The steering handle of our lifter folds about a level axis, and this member runs along that axis and ties its two sides together. It also carries suction air. Take x from the machine's centre, right positive.

A solid pivot boss closes each end, with shoulders at x -120 and x 167; both get an 8 mm spigot turned to suit your part. At x 155 the handle's right tube stands on top, leaning 7 degrees inward, with air inside. At x 125 a 16 mm hose stub leaves rearward, 22 degrees above square to the handle's plane. Both are notched to fit you. Air passes between these two through openings of about 10 mm.

The handle locks at the left end only. A 300 N pull at 524 mm on the right grip can send 157 N m of twist through. Thirty a year.

Twist and air both suit a round pipe, so this is one straight length, 287 mm, sawn from 21.3 x 3.2 mm pipe in S355.

If all 157 N m passes through, the plain pipe sees 109 MPa of shear. A 2 mm wall would see 146 MPa, with the openings still to add, so I take the heavy wall. The stress beside the holes and welds should be checked by a load test.

Two 10 mm air ways go through one wall only. The first is on top at x 153, 2 mm inboard of the right tube's foot because that tube leans. Its edge stays 1 mm clear of the right boss's spigot. The second is at x 125 and points 22 degrees up to the rear, in line with the stub. The ends are cut square for the boss shoulders.

CAD program (FreeCAD, mm):

```python
"""Cross tube. z runs to the right from the left end, which lies at the brief's x -120; y points up the handle and x forward."""

import FreeCAD as App
import Part
from FreeCAD import Vector

X, Y, Z = Vector(1, 0, 0), Vector(0, 1, 0), Vector(0, 0, 1)
PIPE_D = 21.3
HEAVY_PIPE_WALL = 3.2
HANDLE_X = 155
CROSS_HALF = 167
PIVOT_BOSS_L = 10
BRAKE_BOSS_IN = 57
OUTLET_X = 125
STUB_RISE = 22

HANDLE_AIR = 10
PIVOT_FACE = CROSS_HALF + PIVOT_BOSS_L
CROSS_LEFT = PIVOT_FACE - BRAKE_BOSS_IN
CROSS_TUBE_L = CROSS_LEFT + CROSS_HALF
OUTLET_WAY = App.Rotation(Z, -STUB_RISE).multVec(X * -1)
# (z, direction from the tube's axis); each hole goes through one wall
CROSS_TUBE_HOLES = [(CROSS_LEFT + HANDLE_X - 2, Y), (CROSS_LEFT + OUTLET_X, OUTLET_WAY)]

tube = Part.makeCylinder(PIPE_D / 2, CROSS_TUBE_L)
tube = tube.cut(Part.makeCylinder(PIPE_D / 2 - HEAVY_PIPE_WALL, CROSS_TUBE_L + 2, Vector(0, 0, -1)))
for z, way in CROSS_TUBE_HOLES:
    tube = tube.cut(Part.makeCylinder(HANDLE_AIR / 2, PIPE_D / 2 + 1, Vector(0, 0, z), way))

result = tube
Part.show(result)
```
